Inside the left belt wing of a hip exoskeleton we need something that takes the frame's load from three studs and spreads it over the wearer's hip. It is sewn between the outer cloth and the foam, flexes with the body and gets damp. 120 a year.

Origin: hip axis; (forward, up) in mm.

- Studs, 6 mm across: (-26, 113), (-39, 70), (-37, 43). In the worst case they bring 15 N m about the hip axis.
- Screws of the drive's cover need a 7 mm way through at (23, 45) and (-42, 29).
- The wing is flat beside the hip. From 12 ahead of the axis it curves round the waist, at about 45 mm radius for 55 degrees. It falls 10 degrees forward.
- Behind, the frame turns inward from 78 behind the axis, measured along the arm, which falls 22 degrees forward; stay ahead of that bend.
- The wing's flap ends 66 below the axis. Its upper edge is about 112 above, square to the belt.

The studs set the thickness. If the whole 15 N m falls on them, the farthest takes about 220 N. On 6 x 1.5 mm of sheet that is 25 MPa, near what polypropylene stands for a moment. At 1 mm it would be 37 MPa and the holes would stretch; thicker sheet would press deeper into the foam. PP also bends again and again without cracking, and takes a needle.

Spread matters as much. The sheet reaches from just under the wing's upper edge to 58 below the hip axis, about 170 mm. Between its ends 15 N m becomes a fore-and-aft pair of some 90 N. Below the hip it narrows to a leg, from about 47 mm wide at the axis to 27 at the foot, inside the flap.

At the top a band runs forward round the first curve, to about 65 from the axis along the sheet, and leads the pull into the front of the belt. It is rolled to the waist's curve, so it doesn't spring the wing open.

The blank is cut by laser with 6.3 mm stud holes and a notch for the rear cover screw; the front one passes clear of the sheet.

CAD program (FreeCAD, mm):

```python
"""Belt stiffener left. The origin is on the hip axis; -x is forward, y up and z outward from the wearer."""

import math
import FreeCAD as App
import Part
from FreeCAD import Vector

FRAME_PITCH = 22  # the frame falls toward the front
BELT_PITCH = 10
DRIVE_LEAN = 14  # the top of each drive leans back
SEAM = 0.3  # gap between sintered pieces
PAD_T = 5
CLOTH_T = 1
LINING_T = 0.5
TAPE_T = 1
COVER_SCREWS = ((-33.5, 38), (33.5, 38))
ARM_BEND_X = -78
BELT_SCREWS, BELT_STUD_D = ((-66, 95), (-62, 50), (-50, 26)), 6  # studs round the screws bear in the belt's stiffener
STIFFENER_T = 1.5  # sewn under the cover and pressed into the foam, it spreads the frame's load over the wing
BELT_T = CLOTH_T + PAD_T + LINING_T
BELT_FLAT, BELT_BENDS = 12, ((55, 55), (180, 35))  # flat ahead of the hip, then outside radius and angle as far as the belly
BELT_Y, BELT_VALLEY = (36, 132), 112
BELT_TAIL_Y = (40, 114)
BELT_HIP_R = BELT_BENDS[0][0] - (BELT_T + 2 * TAPE_T) / math.sin(math.radians(BELT_BENDS[0][1]))  # the left wing closes under the right
FLAP_DROP = 66
ACCESS_D = 7  # the drive cover's screws pass through the wing
CHANNEL_W, CHANNEL_Y = 9, 65

ORIGIN, Y_AXIS, Z_AXIS = Vector(0, 0, 0), Vector(0, 1, 0), Vector(0, 0, 1)


def turned(angle, x, y, *rest):
    """The point x, y turned about the origin."""
    c, s = math.cos(math.radians(angle)), math.sin(math.radians(angle))
    return (x * c - y * s, x * s + y * c, *rest)


def on_belt(*corner):
    return turned(-BELT_PITCH, *corner)


def on_arm(*corner):
    return turned(-FRAME_PITCH, *corner)


def outline(corners):
    """A face through corners (x, y) or (x, y, radius)."""
    arcs = []
    for i, corner in enumerate(corners):
        p = Vector(corner[0], corner[1], 0)
        if len(corner) == 2:
            arcs.append((p, None, p))
            continue
        before, after, radius = corners[i - 1], corners[(i + 1) % len(corners)], corner[2]
        u = (Vector(before[0], before[1], 0) - p).normalize()
        v = (Vector(after[0], after[1], 0) - p).normalize()
        half = u.getAngle(v) / 2
        reach = radius / math.tan(half)
        middle = p + (u + v).normalize() * (radius / math.sin(half) - radius)
        arcs.append((p + u * reach, middle, p + v * reach))
    edges = []
    for (start, middle, end), following in zip(arcs, arcs[1:] + arcs[:1]):
        if middle is not None:
            edges.append(Part.Arc(start, middle, end).toShape())
        edges.append(Part.LineSegment(end, following[0]).toShape())
    return Part.Face(Part.Wire(edges))


# The hip bend
hip_angle = BELT_BENDS[0][1]
radius = BELT_HIP_R - CLOTH_T - STIFFENER_T  # inside
neutral = radius + STIFFENER_T / 2
length = neutral * math.radians(hip_angle)
first = BELT_FLAT + length
centre = Vector(BELT_FLAT, 0, -radius)


def fence(a, b):
    """The edge of the flat from a to b, rolled round the hip, as a face across the thickness."""
    rails = []
    for r in (radius - 1, radius + STIFFENER_T + 1):
        points = []
        for i in range(-1, 26):
            along = length * i / 24
            y = a[1] + (b[1] - a[1]) * (BELT_FLAT + along - a[0]) / (b[0] - a[0])
            t = along / neutral
            points.append(centre + Vector(r * math.sin(t), y, r * math.cos(t)))
        curve = Part.BSplineCurve()
        curve.interpolate(Points=points, Parameters=[float(i) for i in range(len(points))])
        rails.append(curve.toShape())
    return Part.makeRuledSurface(rails[0], rails[1])


# The flat blank, drawn as a right one: round the screws, down the flap, and forward over the lead to the crest of the hip bone
low = BELT_Y[0]
back, neck, foot, band = ARM_BEND_X + 1, -16, 8 - FLAP_DROP, CHANNEL_Y + CHANNEL_W
edge = [
    on_arm(back, BELT_TAIL_Y[0] + 4, 6),
    turned(DRIVE_LEAN, *COVER_SCREWS[0]),
    on_belt(neck, foot, 10),
    on_belt(BELT_FLAT - 1, foot, 10),
    on_belt(BELT_FLAT - 1, 0, 30),
    on_belt(neck, low, 30),
    on_belt(neck, band, 8),
    on_belt(first + 12, band + 8, 10),
    on_belt(first + 12, BELT_VALLEY, 10),
    on_belt(-6, BELT_VALLEY - 8, 40),
    on_arm(back, BELT_TAIL_Y[1] - 4, 8),
]
blank = outline(edge).extrude(Vector(0, 0, STIFFENER_T))
for point in COVER_SCREWS:
    x, y = turned(BELT_PITCH + DRIVE_LEAN, *point)
    w, h = (ACCESS_D + 1) / 2, ACCESS_D / 2
    slot = outline([on_belt(x - w, y - h, 3), on_belt(x + w, y - h, 3), on_belt(x + w, y + h, 3), on_belt(x - w, y + h, 3)])
    slot.translate(Vector(0, 0, -1))
    blank = blank.cut(slot.extrude(Vector(0, 0, STIFFENER_T + 2)))

# Rolled along the belt
flat = blank.rotated(ORIGIN, Z_AXIS, BELT_PITCH)
far = 300
base = flat.common(Part.makeBox(far, 2 * far, 20, Vector(BELT_FLAT - far, -far, -10)))
tip = flat.common(Part.makeBox(far, 2 * far, 20, Vector(first, -far, -10)))
tip.translate(Vector(-length, 0, 0))
tip.rotate(centre, Y_AXIS, hip_angle)

y0, y1 = band - 10, BELT_VALLEY + 10
section = Part.Face(Part.makePolygon([
    Vector(BELT_FLAT, y0, 0),
    Vector(BELT_FLAT, y1, 0),
    Vector(BELT_FLAT, y1, STIFFENER_T),
    Vector(BELT_FLAT, y0, STIFFENER_T),
    Vector(BELT_FLAT, y0, 0),
]))
bend = section.revolve(centre, Y_AXIS, hip_angle)
bend = bend.cut(fence((neck, band), (first + 12, band + 8)).extrude(Vector(0, -50, 0)))
bend = bend.cut(fence((-6, BELT_VALLEY - 8), (first + 12, BELT_VALLEY)).extrude(Vector(0, 50, 0)))

wing = base.multiFuse([bend, tip])
wing.rotate(ORIGIN, Z_AXIS, -BELT_PITCH)

BELT_HOLES = [turned(-FRAME_PITCH, *point) for point in BELT_SCREWS]
for x, y in BELT_HOLES:
    wing = wing.cut(Part.makeCylinder((BELT_STUD_D + SEAM) / 2, BELT_T + 1, Vector(x, y, -1)))

result = wing.mirror(ORIGIN, Vector(1, 0, 0))
Part.show(result)
```
